Design the small gear that drives the lift of a 1,000 kg pallet robot. It sits on a reducer shaft of 20 mm diameter, with a 6 × 6 key 22 mm long and a usable length of 27 mm from the shoulder, where an end washer can hold it. It turns a spur gear of module 2.5 with 80 teeth, 25 mm wide, at a centre distance of 125 mm; that gear's near face lies 1.5 mm beyond the shoulder. The torque reaches 120 N·m, the direction reverses with every lift, and the mesh gets only occasional grease. 200 a year.

Centre distance and module settle the tooth count: 2 × 125 / 2.5 − 80 = 20, a 4:1 step. At 20 teeth a 20° profile is not undercut.

At 120 N·m the teeth carry 120 / 0.025 = 4.8 kN. Over the gear's 25 mm that is about 240 MPa at the root, and the flanks are loaded harder still. The pinion is therefore 42CrMo4, turned, hobbed, hardened to about 50 HRC and ground.

It is 28 mm wide and overlaps the gear by 1.5 mm on each side, so small errors in axial position cost no tooth width. It also stands 1 mm past the shaft's end, so the end washer clamps the pinion and not the shaft.

The keyway lies under a tooth, and 9 mm of steel remain between it and the root circle. The key's side sees 12 kN on 2.5 × 22 mm, 218 MPa. Both mouths of the bore are chamfered for fitting. The teeth are thinned by 0.12 mm for backlash.

The model, in CadQuery:

```python
"""Lift pinion."""

import math
import cadquery as cq

LIFT_MODULE = 2.5
LIFT_PINION_TEETH = 20
BACKLASH = 0.12
LIFT_PINION_W = 28
LIFT_PINION_BORE = 20
KEYS = {16: (5, 5, 3, 2.3), 20: (6, 6, 3.5, 2.8), 40: (12, 8, 5, 3.3)}  # DIN 6885: width, height, depth in shaft and hub
SIDES = (-1, 1)


def teeth(module, count, backlash=BACKLASH):
    """An involute gear's outline, 20 degrees, with a tooth on +x."""
    pitch, pressure = module * count / 2, math.radians(20)
    base, tip, root = pitch * math.cos(pressure), pitch + module, pitch - 1.25 * module
    involute = lambda r: math.tan(a := math.acos(min(base / r, 1))) - a
    half = lambda r: (math.pi * module / 2 - backlash) / (2 * pitch) + involute(pitch) - involute(r)
    spot = lambda r, a: (r * math.cos(a), r * math.sin(a))
    step = 2 * math.pi / count
    flank = [base, (base + tip) / 2, tip]
    outline = cq.Workplane("XY").moveTo(*spot(root, -half(base)))
    for a in (k * step for k in range(count)):
        rise, fall = ([spot(r, a + k * half(r)) for r in flank] for k in SIDES)
        outline = (
            outline.lineTo(*rise[0])
            .threePointArc(rise[1], rise[2])
            .lineTo(*fall[2])
            .threePointArc(fall[1], fall[0])
            .lineTo(*spot(root, a + half(base)))
            .lineTo(*spot(root, a + step - half(base)))
        )
    return outline.close()


def lead_in(d, length):
    """The cutter for a bore with both mouths chamfered."""
    return (
        cq.Workplane("XZ")
        .polyline([(0, 0), (d / 2 + 0.5, 0), (d / 2, 0.5), (d / 2, length - 0.5), (d / 2 + 0.5, length), (0, length)])
        .close()
        .revolve(360, (0, 0, 0), (0, 1, 0))
    )


def make_pinion(module, count, width, d):
    # The hob rounds the teeth's roots, which are drawn sharp
    keyway = cq.Workplane("XY").box(d / 2 + KEYS[d][3], KEYS[d][0], width, centered=(False, True, False))
    return teeth(module, count).extrude(width).cut(lead_in(d, width)).cut(keyway)


LIFT_PINION = (LIFT_MODULE, LIFT_PINION_TEETH, LIFT_PINION_W, LIFT_PINION_BORE)

result = make_pinion(*LIFT_PINION)
```
